A compression spring drives a crank in a switch, and needs a core that keeps it straight while the whole strut rocks 22° each way. Take y along the strut from the axis of its trunnion, in mm.

- Trunnion: a 10 diameter pin, pressed in at y = 0.
- Crank pin: 8 diameter. It moves between y = 56 and y = 66.4, between two crank plates 11 apart.
- Spring: 28 outside, 18 inside. It works between 50.8 and 40.4 long and pushes with up to 1500 N.
- The spring's far end rests on a loose seat 2.6 thick, which bears on the crank 7.5 short of the pin's centre. The seat's hole will be cut to suit the core.
- On the bench, before the trunnion has its bearings, crank and core must hold the spring captive against about 420 N.
- Indoor use, 3,000 a year.

A flat core is enough to guide a round spring, so this is one laser-cut C45 plate, 6.35 mm thick, with the trunnion hole reamed and the whole zinc plated. It passes between the crank plates with over 2 mm to each side.

With the crank pin at y = 56 the spring must be 40.4 mm long: 56 - 7.5 - 2.6 - 40.4 puts its shoulders at y = 5.5. The head is 30 mm wide there, to carry the 28 mm coil.

Next to the shoulders the stem is 16.6 mm wide. Its corners lie on a 17.8 mm circle and centre the 18 mm coil. Beyond that it narrows to 15.5 mm, so the moving coils run free.

A closed slot, 9 mm wide, surrounds the crank pin over its whole travel. Its end holds the spring captive on the bench. The two walls beside it then carry 420 N / (2 x 3.25 x 6.35 mm²) = 10 MPa.

CAD program (OpenSCAD, mm):

```openscad
// Spring guide. The spring bears on its shoulders and centres on its root. The stem runs along y, and its closed slot round the crank pin cages the spring.

$fn = 96;

CRANK_ARM = 56;
CRANK_SWING = 26;
PIN = 8;
STRUT = 56;
ANCHOR_D = 10;
GUIDE = 6.35;
GUIDE_WIDTH = 15.5;
GUIDE_ROOT = 16.6;
GUIDE_SHOULDER = 5.5;
SLOT_PLAY = 1;
GUIDE_HEAD_WIDTH = 30;
GUIDE_HEAD_CROWN = 6;
GUIDE_HEAD_HEIGHT = 8;
GUIDE_HEAD_CORNER = 3;
SPIGOT = 4.5;
THROW = CRANK_ARM * sin(CRANK_SWING);
RISE = CRANK_ARM * cos(CRANK_SWING);
STRUT_LONG = norm([THROW, CRANK_ARM + STRUT - RISE]);

near = STRUT - SLOT_PLAY;
far = STRUT_LONG;

// The head, rounded at its lower corners and sharp at the shoulders.
module head() {
    above = GUIDE_SHOULDER + 2 * GUIDE_HEAD_CORNER;
    intersection() {
        offset(r = GUIDE_HEAD_CORNER) offset(delta = -GUIDE_HEAD_CORNER)
            polygon([
                [-GUIDE_HEAD_CROWN / 2, -GUIDE_HEAD_HEIGHT],
                [GUIDE_HEAD_CROWN / 2, -GUIDE_HEAD_HEIGHT],
                [GUIDE_HEAD_WIDTH / 2, 0],
                [GUIDE_HEAD_WIDTH / 2, above],
                [-GUIDE_HEAD_WIDTH / 2, above],
                [-GUIDE_HEAD_WIDTH / 2, 0]
            ]);
        translate([-GUIDE_HEAD_WIDTH, GUIDE_SHOULDER - 2 * GUIDE_HEAD_WIDTH])
            square(2 * GUIDE_HEAD_WIDTH);
    }
}

// The root, its taper and the stem with its round end.
module stem() {
    polygon([
        [-GUIDE_ROOT / 2, 0],
        [GUIDE_ROOT / 2, 0],
        [GUIDE_ROOT / 2, GUIDE_SHOULDER + SPIGOT],
        [GUIDE_WIDTH / 2, GUIDE_SHOULDER + 2 * SPIGOT],
        [GUIDE_WIDTH / 2, far],
        [-GUIDE_WIDTH / 2, far],
        [-GUIDE_WIDTH / 2, GUIDE_SHOULDER + 2 * SPIGOT],
        [-GUIDE_ROOT / 2, GUIDE_SHOULDER + SPIGOT]
    ]);
    translate([0, far]) circle(d = GUIDE_WIDTH);
}

module slot() {
    hull()
        for (y = [near, far])
            translate([0, y]) circle(d = PIN + SLOT_PLAY);
}

linear_extrude(height = GUIDE, center = true)
    difference() {
        union() {
            head();
            stem();
        }
        slot();
        circle(d = ANCHOR_D);
    }
```
